To release the tool in a milling spindle, a hydraulic ring piston has to push the drawbar's nut forward by 7 mm against about 2.6 kN, using oil at 50 bar. From the face on which it rests when returned, its 50 mm cylinder bore runs forward to a stop step at 22 mm, a guide of 30.05 mm bore lies from 58 to 66 mm and the nut waits at 76.5 mm; a return spring, 45 mm outside and 35 mm inside, needs its seat 14 mm ahead and pushes back with up to 0.85 kN. Behind the resting face a bush of 30.0 mm bore and 17 mm length seals the rear, oil enters on a 46 mm circle in that face, and a fixed 20 mm rotary union stands in the middle. Make 300 a year.

It slides in its guides at every tool change, so I turn the piston from 16MnCr5, harden it and grind the outside.

The head is 14 mm long and 49.96 mm across, which gives 8 mm of travel to the stop: 1 mm of free gap and 7 mm of push. The tail is 29.96 mm, so the oil acts on pi / 4 x (50² - 30²) = 1,257 mm², or 6.3 kN at 50 bar, well above springs and nut together. A raised ring of 36 mm, 1.5 mm high, rests on the bush and leaves the oil a space in which to act on the head.

The front rod is 61.5 mm long and ends 1 mm short of the nut, so they don't touch while the spindle turns. Its end face sees about 21 MPa on a stuck holder. A 22 mm bore clears the union by 1 mm all round. Head and tail each have a groove for a 2.5 mm O-ring; 1.8 mm of wall remains under the tail's.

The model, in CadQuery:

```python
"""Piston. The rod's front end, which pushes the nut, lies on z = 0, and z runs to the rear; the resting face is at z = HEAD_END = 75.5."""

import cadquery as cq

EDGE = 0.4  # chamfer on turned edges
SLIP = 0.04
SPIGOT_FLOOR = 3
FLANGE_Z = 27
FLANGE_L = 82
FLANGE_D = 190
HOUSING_L = 174
SUPPORT_L = 37
REAR_L = 116
HOUSING_Z = FLANGE_Z + FLANGE_L
SUPPORT_Z = HOUSING_Z + HOUSING_L
REAR_Z = SUPPORT_Z + SUPPORT_L
PLATE_Z = REAR_Z + REAR_L
SHAFT_L = 344
TARGET_T = 5
STROKE = 7
OVERTRAVEL = 0.5
PISTON_GAP = 1
TARGET_END = SHAFT_L + STROKE + OVERTRAVEL + TARGET_T
PISTON_D, PISTON_T, ROD_D, ROD_BORE, TAIL_L, TAIL_BUSH_D, SEAL_W = 50, 14, 30, 22, 16, 36, 3.3
CYLINDER_END = PLATE_Z - SPIGOT_FLOOR
PISTON_Z = TARGET_END + PISTON_GAP
HEAD_END = CYLINDER_END - PISTON_Z
PISTON_SEALS = [(PISTON_D, HEAD_END - PISTON_T / 2), (ROD_D, HEAD_END + TAIL_L - 3.3)]

head = (
    cq.Workplane("XY", origin=(0, 0, HEAD_END - PISTON_T))
    .circle((PISTON_D - SLIP) / 2)
    .extrude(PISTON_T - 1.5)
    .edges("%CIRCLE")
    .chamfer(EDGE)
)

shoulder = (
    cq.Workplane("XY", origin=(0, 0, HEAD_END - 1.5))
    .circle(TAIL_BUSH_D / 2)
    .extrude(1.5)
    .faces(">Z")
    .edges()
    .chamfer(EDGE)
)

bore = cq.Workplane("XY").circle(ROD_BORE / 2).extrude(HEAD_END + TAIL_L)

piston = (
    cq.Workplane("XY")
    .circle((ROD_D - SLIP) / 2)
    .extrude(HEAD_END + TAIL_L)
    .union(head)
    .union(shoulder)
    .cut(bore)
    .faces("<Z or >Z")
    .edges()
    .chamfer(EDGE)
)

for d, z in PISTON_SEALS:
    groove = (
        cq.Workplane("XY", origin=(0, 0, z - SEAL_W / 2))
        .circle(FLANGE_D / 2)
        .circle((d - 4.4) / 2)
        .extrude(SEAL_W)
    )
    piston = piston.cut(groove)

result = piston
```
